- Top half of a six-rotor cargo drone's hub; a lower half closes against it. Datum: hub centre, z = 0 at the arm axes.
- Between them they clamp six 40 mm tubes, radial every 60° from +x, inner ends 86 mm out.
- M4 nut barrels, 6 mm across, rise from below. Two per arm stand 149 mm out, 28 mm either side of its axis, up to z = 4.7. One per arm passes through the tube 100 mm out, up to z = 22.4.
- An electronics plate sits at z = 28 on M3 screws at (±25.8, ±100.6).
- A cover sits at z = 32 on M3 screws at (±38.5, ±140.6) and (±120, ±69.3).
- Keep the middle open, 104 mm across, for plugs, with a way for 10 mm of leads into each tube.
- Each rotor lifts 150 N, 825 mm out.
- Rain, 0 to 40 °C. 300 a year.

The arm's lift is the hard part: levered about the inner bolt, it pushes up on the outer pair with 150 x 725 / 49 = 2.2 kN, or 1.1 kN a bolt. The bolt wells are 12.6 mm wide for 12 mm washers, which spread this to about 13 MPa on the plastic.

I mould the half in PA6-GF30, because saddles, wells and ribs then come in one piece. A 3 mm web lies at the split, with an outer wall 3.4 mm thick at its foot and 2.5 mm at its rim, and ribs that rise from it to z = 28. The ribs are 1.5 mm at the tip and thicken downward by their draft, so their core pulls upward; the saddles, the well and the barrels' holes draw downward. Rings of ribs tie the six saddles together.

The split face stops 0.2 mm short of the arm axes, so the bolts squeeze the tubes before the halves can touch. The well is a hexagon 116 mm across flats, with 32 mm channels to the tubes. Bosses take M3 heat-set inserts; those for the cover stand 4 mm higher.

The part in CadQuery (millimetres):

```python
"""Upper hub."""

import math
import cadquery as cq

ARM_ANGLES = range(0, 360, 60)
DRAFT = 1
CORE_DRAFT = 0.6  # ribs and bores
HUB_FACE, HUB_FACE_HALF = 160, 36  # the face that an arm leaves by
HUB_NOTCH, NOSE_HALF = 150, 40
ARM_RIM_D = 43.4  # the bead round each arm
HUB_UP = 28
HUB_GAP = 0.2  # each half stops short of the arm axis, so the bolts squeeze the tubes
HUB_DRAFT, HUB_WALL, HUB_WEB = 1.5, 3.5, 3
RIB, RIB_RINGS, RIB_SIDE = 1.5, (80, 100, 120, 141), 28
WELL, CHANNEL_D = 58, 32  # central well and the cable ways into it
CLAMP_BOLT_R, CLAMP_SEAT = 149, 5.3
ROOT_BOLT_R, ROOT_SEAT = 100, 22.6
BARREL_D = 6
BOLT_WELL_D, BOLT_BOSS_D, INSERT_BOSS_D = 12.6, 16.4, 8.5
CANOPY_SEAT = HUB_UP + 4
TUBE_D = 40
TUBE_START = 86


def tan(degrees):
    return math.tan(math.radians(degrees))


def polar(r, angle, side=0):
    """The point r along a ray at that angle, and side to the left of it."""
    c, s = math.cos(math.radians(angle)), math.sin(math.radians(angle))
    return (r * c - side * s, r * s + side * c)


def ring_of(r, count, start=0):
    return [polar(r, start + 360 * k / count) for k in range(count)]


def corners(x, y):
    return [(x, y), (-x, y), (-x, -y), (x, -y)]


def inset(points, by):
    """An anticlockwise polygon with every side moved inward."""
    moved = []
    for before, here, after in zip(points[-1:] + points[:-1], points, points[1:] + points[:1]):
        a = (cq.Vector(here) - cq.Vector(before)).normalized()
        b = (cq.Vector(after) - cq.Vector(here)).normalized()
        way = cq.Vector(-a.y - b.y, a.x + b.x) * (by / (1 + a.dot(b)))
        moved.append((here[0] + way.x, here[1] + way.y))
    return moved


def drafted(points, z0, z1, angle):
    """A prism on that polygon which narrows from z0 to z1 by its draft."""
    foot = [(x, y, z0) for x, y in points]
    head = [(x, y, z1) for x, y in inset(points, abs(z1 - z0) * tan(angle))]
    sides = [[foot[k - 1], foot[k], head[k], head[k - 1]] for k in range(len(points))]
    faces = [cq.Face.makeFromWires(cq.Wire.makePolygon(face, close=True)) for face in (foot, head, *sides)]
    return cq.Workplane(obj=cq.Solid.makeSolid(cq.Shell.makeShell(faces)))


def pin(d, z0, z1, angle=DRAFT):
    """A boss or core pin: d across at z0, widening toward z1 by its draft."""
    profile = [(0, z0), (d / 2, z0), (d / 2 + abs(z1 - z0) * tan(angle), z1), (0, z1)]
    return cq.Workplane("XZ").polyline(profile).close().revolve(360, (0, 0, 0), (0, 1, 0))


NOSE_Y = (HUB_FACE - NOSE_HALF / 2) / math.sin(math.radians(60))
HUB_QUARTER = [polar(HUB_FACE, 0, HUB_FACE_HALF), polar(HUB_NOTCH, 30), polar(HUB_FACE, 60, -HUB_FACE_HALF), (NOSE_HALF, NOSE_Y)]
HUB_REAR = HUB_QUARTER + [(-x, y) for x, y in reversed(HUB_QUARTER)]
HUB_PLAN = HUB_REAR + [(-x, -y) for x, y in HUB_REAR]
CLAMP_BOLTS = [polar(CLAMP_BOLT_R, a, side) for a in ARM_ANGLES for side in (-RIB_SIDE, RIB_SIDE)]
ROOT_BOLTS = ring_of(ROOT_BOLT_R, 6)
CANOPY_SCREWS = corners(*polar(RIB_RINGS[3], 60, 37)) + corners(RIB_RINGS[2], RIB_RINGS[2] * tan(30))
TRAY_SCREWS = corners(*polar(RIB_RINGS[1], 60, RIB_SIDE))


def hexagon(apothem):
    return ring_of(apothem / math.cos(math.radians(30)), 6, 30)


def turned(points):
    """A profile revolved about the arm axis, along +x."""
    return cq.Workplane("XY").polyline(points).close().revolve(360, (0, 0, 0), (1, 0, 0))


def at_angle(body, angle):
    return body.rotate((0, 0, 0), (0, 0, 1), angle)


def hub_quarter(height, barrel_hole):
    """A quarter of what both hub halves share: web, outer wall, well wall, tube saddles, ribs and bolt bosses. The ribs point to +z."""
    root, arms = RIB / 2 + height * tan(CORE_DRAFT), ARM_ANGLES[:2]
    spoke = (
        cq.Workplane("YZ")
        .workplane(offset=WELL - 5)
        .polyline([(-root, 1), (root, 1), (RIB / 2, height + 1), (-RIB / 2, height + 1)])
        .close()
        .extrude(HUB_FACE)
    )
    saddle = turned([(WELL - 5, 0), (WELL - 5, CHANNEL_D / 2 + HUB_WEB), (TUBE_START - 7.5, CHANNEL_D / 2 + HUB_WEB), (TUBE_START - 6, TUBE_D / 2 + HUB_WEB),
                     (HUB_FACE, TUBE_D / 2 + HUB_WEB), (HUB_FACE, 0)])
    seat = turned([(WELL - 8, 0), (WELL - 8, CHANNEL_D / 2), (TUBE_START - 4, CHANNEL_D / 2), (TUBE_START - 3, TUBE_D / 2 - 2), (TUBE_START - 0.2, TUBE_D / 2 - 2),
                   (TUBE_START, TUBE_D / 2), (HUB_FACE + 5, TUBE_D / 2), (HUB_FACE + 5, 0)])
    rim = turned([(HUB_FACE - 1, TUBE_D / 2 - 1), (HUB_FACE - 1, ARM_RIM_D / 2), (HUB_FACE + 1.5, ARM_RIM_D / 2), (HUB_FACE + 3.5, TUBE_D / 2 - 1)])
    corner = cq.Workplane("XY").box(2 * HUB_FACE, 2 * HUB_FACE, 2 * height, centered=False)

    pockets = (
        drafted(inset(HUB_PLAN, HUB_WALL), HUB_GAP + HUB_WEB, height + 0.5, -CORE_DRAFT)
        .intersect(corner)
        .cut(drafted(hexagon(WELL + 2.5), 1, height + 1, DRAFT))
    )
    for angle in arms:
        pockets = pockets.cut(at_angle(saddle, angle))
    for x, y in first_quarter(CLAMP_BOLTS + ROOT_BOLTS):
        pockets = pockets.cut(pin(BOLT_BOSS_D, height + 1, 1, CORE_DRAFT).translate((x, y, 0)))
    spokes = [(a, 0) for a in (0, 30, 60, 90)] + [(a, side) for a in arms for side in (RIB_SIDE, -RIB_SIDE)]
    for angle, side in spokes:
        pockets = pockets.cut(at_angle(spoke.translate((0, side, 0)), angle))
    for apothem in RIB_RINGS:
        pockets = pockets.cut(ring_rib(apothem, root, height + 1))

    quarter = drafted(HUB_PLAN, HUB_GAP, height, HUB_DRAFT)
    for angle in arms:
        quarter = quarter.union(at_angle(rim, angle))
    quarter = quarter.intersect(corner.translate((0, 0, HUB_GAP)))
    for angle in arms:
        quarter = quarter.cut(at_angle(seat, angle))
    for places, floor in BOLT_SEATS:
        for x, y in first_quarter(places):
            quarter = quarter.cut(pin(barrel_hole, floor, 0, CORE_DRAFT).translate((x, y, 0)))
            quarter = quarter.cut(pin(BOLT_WELL_D, floor, height + 1, CORE_DRAFT).translate((x, y, 0)))
    return quarter.cut(pockets)


def first_quarter(places):
    return [(x, y) for x, y in places if x > -1 and y > -1]


def ring_rib(apothem, root, height):
    return drafted(hexagon(apothem + root), 1, height, CORE_DRAFT).cut(drafted(hexagon(apothem - root), 1, height, -CORE_DRAFT))


BOLT_SEATS = ((CLAMP_BOLTS, CLAMP_SEAT), (ROOT_BOLTS, ROOT_SEAT))


def insert_hole(d, top, floor):
    """The seat of a heat-set insert, d + 1 across, and the room for the screw's tip below it."""
    profile = [(0, top), (d / 2 + 0.54, top), (d / 2 + 0.46, top - 2 * d - 1), (d / 2 + 0.2, floor), (0, floor)]
    return cq.Workplane("XZ").polyline(profile).close().revolve(360, (0, 0, 0), (0, 1, 0))


hub = hub_quarter(HUB_UP, BARREL_D + 0.2).cut(drafted(hexagon(WELL), 0, HUB_UP + 1, DRAFT))
for places, top in ((CANOPY_SCREWS, CANOPY_SEAT), (TRAY_SCREWS, HUB_UP)):
    for x, y in first_quarter(places):  # bosses for M3 heat-set inserts
        hub = (
            hub.union(pin(INSERT_BOSS_D, top, 1, CORE_DRAFT).translate((x, y, 0)))
            .cut(insert_hole(3, top, top - 12).translate((x, y, 0)))
            .cut(pin(4.5, top - 14.5, 0).translate((x, y, 0)))
        )
hub = hub.mirror("XZ", union=True).mirror("YZ", union=True)

result = hub
```
